- What it does: closes the top of a robot's mist head and aims four jets into the room.
- Datum: the axis, and the rim plane of the bowl below, which is 360 mm across.
- A ring inside the joint is 352 mm in outside diameter and reaches 13 mm above the rim. It has four pilot holes 7 mm above the rim, at 45°, 135°, 225° and 315°.
- On the ring lies a 10 mm foam cord of 342 mm mean diameter, to be squeezed by about a quarter.
- Four outlet rings at the same bearings have 33.8 mm spigots and 38 mm flanges. Their seats are centred at radius 138, 48 mm above the rim, and face 45° upward and outward.
- Mist and condensate inside; disinfectant wipes outside.
- Volume: 300 a year.

Each outlet needs a flat seat at 45°, but the dome is much flatter there. So four half-round pods of 46 mm radius rise out of it, each cut off by a 45° plane. A 34 mm hole, routed square to each plane, takes the outlet's spigot.

Dome, pods and a 128 mm crown form together in one ABS vacuum forming, 4 mm sheet to a 3 mm wall, which lifts straight off its form. The outlets would otherwise need four separate housings, each with a joint to seal.

The side wall drops outside the ring and stops 1.5 mm above the bowl, so the cap is free to press down on the foam cord. Four 3.2 mm holes, 7 mm above the bowl's rim, take small screws into the ring. They lie below the cord, outside the sealed room. The part is painted after routing.

The model, in CadQuery:

```python
"""Head cap. Heights are from the floor; the rim plane of the bowl lies at RIM_Z."""

import math
import cadquery as cq

WALL = 3  # vacuum-formed ABS
HEAD_R = 180
RIM_Z = 1594
HEIGHT = 1684
RIM_GAP = 1.5
CAP = [(HEAD_R, RIM_Z + RIM_GAP, 0), (HEAD_R - 1, 1614, 12), (125, 1639, 200), (68, 1654, 5), (64, HEIGHT, 9), (0, HEIGHT, 0)]
OUTLETS = (45, 135, 225, 315)
POD_R, POD_TOP = 46, 1660
OUTLET_R = 138
OUTLET_Z = 1642
OUTLET_TILT = 45
OUTLET_HOLE = 34


def facing(bearing, part):
    """The part, drawn with x pointing outward, turned to that bearing."""
    return part.rotate((0, 0, 0), (0, 0, 1), 180 + bearing)


OUTLET_SEAT = cq.Plane(cq.Location((OUTLET_R, 0, OUTLET_Z), (0, OUTLET_TILT, 0)))


def inset(outline, wall):
    """The outline of a round cover, a wall further in."""
    ways = [math.atan2(b[1] - a[1], b[0] - a[0]) for a, b in zip(outline, outline[1:])]
    rows = []
    for (r, z, blend), a, b in zip(outline, ways[:1] + ways, ways + ways[-1:]):
        if a == b and r:
            rows.append((r - wall / math.sin(a), z, 0))
        else:
            reach, way = wall / math.cos((b - a) / 2), (a + b) / 2
            rows.append((r and r - reach * math.sin(way), z + reach * math.cos(way), blend and blend - math.copysign(wall, b - a)))
    return rows


def spun(outline, wall=0):
    """The solid body of a round cover or, with a wall, the room in it."""
    rows = inset(outline, wall)
    foot = (0, rows[0][1])
    half = cq.Sketch().polygon([foot, *[row[:2] for row in rows], foot])
    for r, z, blend in rows:
        if blend:
            half = half.reset().vertices(cq.selectors.NearestToPointSelector((r, z, 0))).fillet(blend)
    return cq.Workplane("XZ").placeSketch(half.reset()).revolve(360, (0, 0, 0), (0, 1, 0))


def cap_body(wall):
    """The dome with its crown and four outlet pods; with a wall, the room under it."""
    above = cq.Workplane(OUTLET_SEAT).workplane(offset=-wall).rect(400, 400).extrude(200)
    bounds = cq.Workplane("XY", origin=(0, 0, RIM_Z + 5 - wall)).circle(HEAD_R - 5 - wall).extrude(100)
    pod = (
        cq.Workplane(cq.Plane((50, 0, POD_TOP - POD_R), (0, 0, -1), (1, 0, 0)))
        .circle(POD_R - wall)
        .extrude(200)
        .cut(above)
        .edges("%ELLIPSE")
        .fillet(7 - wall)
        .intersect(bounds)
    )
    body = spun(CAP, wall)
    for b in OUTLETS:
        body = body.union(facing(b, pod))
    return body


outlet_hole = cq.Workplane(OUTLET_SEAT).circle(OUTLET_HOLE / 2).extrude(-2 * WALL)
screw_hole = cq.Workplane("YZ", origin=(HEAD_R, 0, RIM_Z + 7)).circle(3.2 / 2).extrude(-2 * WALL)

cap = cap_body(0).cut(cap_body(WALL))
for b in OUTLETS:
    cap = cap.cut(facing(b, outlet_hole)).cut(facing(b, screw_hole))

result = cap
```
